- Joins the servomotor, the gear head and two struts of a prosthetic hand. Datum: centre of the front face, on the motor axis; seen from the front, x runs to the left and y up.
- Motor, behind: 40 mm square flange, pilot 30 mm across and 1.5 mm high, four 3.5 mm holes on a 47 mm circle at 45 degrees. A turning 20 mm disc stands 2.5 mm ahead of the flange.
- Struts, behind: one above, one below, butting on the back face. Each has three M2.5 threads 6 mm apart, on a line 23.2 mm from the axis.
- Yoke, in front: foot 54 mm wide and 12 mm high, screw holes 23.5 mm to each side. Two 2.5 x 8 mm dowels at (20, 3.5) and (-20, -3.5) must stand out 3.5 mm.
- Load: 20 N up or down, 102 mm ahead; motor torque 1 N m.
- Room: a 65 mm circle.
- Ten a year, used indoors.

The ring has to hold motor and gear head true to each other, so the motor's face and pilot seat are turned in one chucking, from 6061-T6 bar. The seat is 2 mm deep for a 1.5 mm pilot, so the flange sits on its face and not on the pilot's end. A 23 mm bore leaves 1.5 mm round the turning disc.

The 20 N load makes 2.04 N m at the foot. Over the foot's half height of 6 mm that pulls 340 N, or 170 N on each yoke screw; M2.5 threads through the 7.5 mm ring carry it. The same thickness gives the dowels 4.5 mm of press fit.

The strut screws go in from the front, with heads sunk 2.7 mm and 4.8 mm of metal left under them. Their counterbores set the outside: at 55 mm, 1.1 mm of wall remains beyond the outer ones. All holes are made from the front in one set-up.

The model, in CadQuery:

```python
"""Front ring. Its front face lies at z = 0, and z runs back to the motor."""

from math import cos, radians, sin
import cadquery as cq

M25 = 2.5
CLEAR = {M25: 2.7}  # ISO 273, fine
CAP_BORE, CAP_SINK = 4.8, 2.7
DOWEL_D = 2.5
LONG_DOWEL = 8
EDGE = 0.3
REAM = 0.2
PIN_PRESS = 0.02
DOWEL_SEAT = DOWEL_D - PIN_PRESS
MOTOR_PCD = 47
PILOT_D = 30
RING_D = 55
FRONT_T = 7.5
FRONT_BORE, PILOT_DEPTH, RING_DOWEL_DRILL = 23, 2, 6
STRUT_SCREW_Z, STRUT_SCREW_PITCH = 23.2, 6
STRUT_HOLES = [(k * STRUT_SCREW_PITCH, side * STRUT_SCREW_Z) for side in (1, -1) for k in (-1, 0, 1)]
CORNERS = [(MOTOR_PCD / 2 * cos(radians(a)), MOTOR_PCD / 2 * sin(radians(a))) for a in range(45, 360, 90)]
FOOT_SCREW_Y = 23.5
FOOT_HOLES = [(FOOT_SCREW_Y, 0), (-FOOT_SCREW_Y, 0)]
FOOT_DOWELS = [(20, 3.5), (-20, -3.5)]
FOOT_DOWEL_DEPTH = 3.5
RING_DOWEL_DEPTH = LONG_DOWEL - FOOT_DOWEL_DEPTH + EDGE

ring = (
    cq.Workplane("XY")
    .circle(RING_D / 2)
    .circle(FRONT_BORE / 2)
    .extrude(FRONT_T)
    .faces(">Z")
    .workplane(origin=(0, 0, 0))
    .hole(PILOT_D, PILOT_DEPTH)  # H7 seat of the motor's pilot
    .faces("<Z or >Z")
    .edges()
    .chamfer(EDGE)
)
ring = ring.faces(">Z").workplane(origin=(0, 0, 0)).pushPoints(CORNERS + FOOT_HOLES).hole(M25)
ring = (
    ring.copyWorkplane(cq.Workplane("XY"))
    .pushPoints(FOOT_DOWELS)
    .circle(DOWEL_SEAT / 2)
    .cutBlind(RING_DOWEL_DEPTH)
    .pushPoints(FOOT_DOWELS)
    .circle((DOWEL_D - REAM) / 2)
    .cutBlind(RING_DOWEL_DRILL)
)
ring = (
    ring.faces("<Z")
    .workplane(origin=(0, 0, 0))
    .pushPoints(STRUT_HOLES)
    .cboreHole(CLEAR[M25], CAP_BORE, CAP_SINK)
)

result = ring
```
